An upright drive shaft enters the lid of a robot's platform, and its upper bearing and seal need a common carrier that a fitter can lift off. Measure from the lid's top face, up positive. The lid has a 66 mm bore, 13 mm deep, and three M5 threads on an 80 mm circle at 60°, 180° and 300°. The ball bearing, 47 mm outside, sits from -27.5 to -13.5 mm and must be free to slide endwise. A turning flange has a 45 mm seal track, for a bought seal 45 × 60 × 7 mm, and its 64 mm head passes at +5 mm. The bearing's side load is about 0.3 kN. Oil lies below and washing water above. Build rate: 400 a year.

Bearing, seal and lid bore must share one axis, so I turn the carrier from 6061-T6 bar. A 65.97 mm spigot fills the lid's bore, and a 56 mm sleeve below it reaches down around the bearing. The 47.02 mm bore lets the outer race slide; its wall of 4.5 mm is ample for 0.3 kN. The seal sits in a 60 mm bore, 7 mm deep, at the top.

The flange is 4 mm thick, which leaves 1 mm under the turning head. I mill it to three lobes around the screws, since metal between them does nothing. An O-ring groove in the spigot, with a floor at 62.1 mm, seals the lid's bore.

That O-ring grips, so each lobe also has an M4 thread for jacking the plate off. The finished plate is painted on the flange's top and rim only. Bores, threads, spigot, sleeve and the flange's underside are masked, since a coat would take up the 0.02 mm of play at the bearing and the 0.03 mm in the lid.

CAD program (FreeCAD, mm):

```python
"""Seal plate. The lid's top face, the brief's zero, is at z = 35; up is positive."""

import math
import FreeCAD as App
import Part
from FreeCAD import Vector


def polar(r, angle, centre=(0, 0)):
    return centre[0] + r * math.cos(math.radians(angle)), centre[1] + r * math.sin(math.radians(angle))


def circle_of(count, diameter, start=0, centre=(0, 0)):
    return [polar(diameter / 2, start + 360 * k / count, centre) for k in range(count)]


CLEAR = {3: 3.4, 4: 4.5, 5: 5.5, 6: 6.6, 8: 9, 10: 11, 16: 17.5}
LEAD = 0.5  # lead-in on shafts and bores
GROOVE_DEPTH = 1.95
PLATFORM_LID_TOP = 35
SEAL_TOP = 39
PLATE_SCREWS = circle_of(3, 80, 60)
SEAL_PLATE_LOBE = 15


def half_section():
    """The turned piece's half section, anticlockwise from the bottom of its outside."""
    hub, spigot, rim = 56 / 2, 65.97 / 2, 112 / 2
    bore, recess = 47.02 / 2, 60 / 2
    groove = 66 / 2 - GROOVE_DEPTH
    points = [
        (hub - LEAD, 7),
        (hub, 7 + LEAD),
        (hub, 22),
        (spigot - LEAD, 22),
        (spigot, 22 + LEAD),
        (spigot, 26.8),
        (groove, 26.8),
        (groove, 30.2),
        (spigot, 30.2),
        (spigot, PLATFORM_LID_TOP),
        (rim, PLATFORM_LID_TOP),
        (rim, SEAL_TOP),
        (recess + LEAD, SEAL_TOP),
        (recess, SEAL_TOP - LEAD),
        (recess, SEAL_TOP - 7),
        (bore + LEAD, SEAL_TOP - 7),
        (bore, SEAL_TOP - 7 - LEAD),
        (bore, 7 + LEAD),
        (bore + LEAD, 7),
    ]
    return Part.Face(Part.makePolygon([Vector(r, 0, z) for r, z in points + points[:1]]))


def seal_plate_outline():
    """A triangle with a round lobe at each corner."""
    arcs = []
    for a in (60, 180, 300):
        centre = polar(2 * 20, a)
        arcs.append([Vector(*polar(SEAL_PLATE_LOBE, a + turn, centre), 0) for turn in (-60, 0, 60)])
    edges = []
    for arc, next_arc in zip(arcs, arcs[1:] + arcs[:1]):
        edges.append(Part.Arc(*arc).toShape())
        edges.append(Part.LineSegment(arc[2], next_arc[0]).toShape())
    return Part.Face(Part.Wire(edges))


def drilled(spots, d):
    """Holes through the flange. Threads stand at their major diameter."""
    depth = SEAL_TOP - PLATFORM_LID_TOP
    return [Part.makeCylinder(d / 2, depth + 2, Vector(x, y, PLATFORM_LID_TOP - 1)) for x, y in spots]


plate = half_section().revolve(Vector(0, 0, 0), Vector(0, 0, 1), 360)
plate = plate.common(seal_plate_outline().extrude(Vector(0, 0, 50)))
plate = plate.cut(drilled(PLATE_SCREWS, CLEAR[5]) + drilled(circle_of(3, 98, 60), 4))

result = plate
Part.show(result)
```
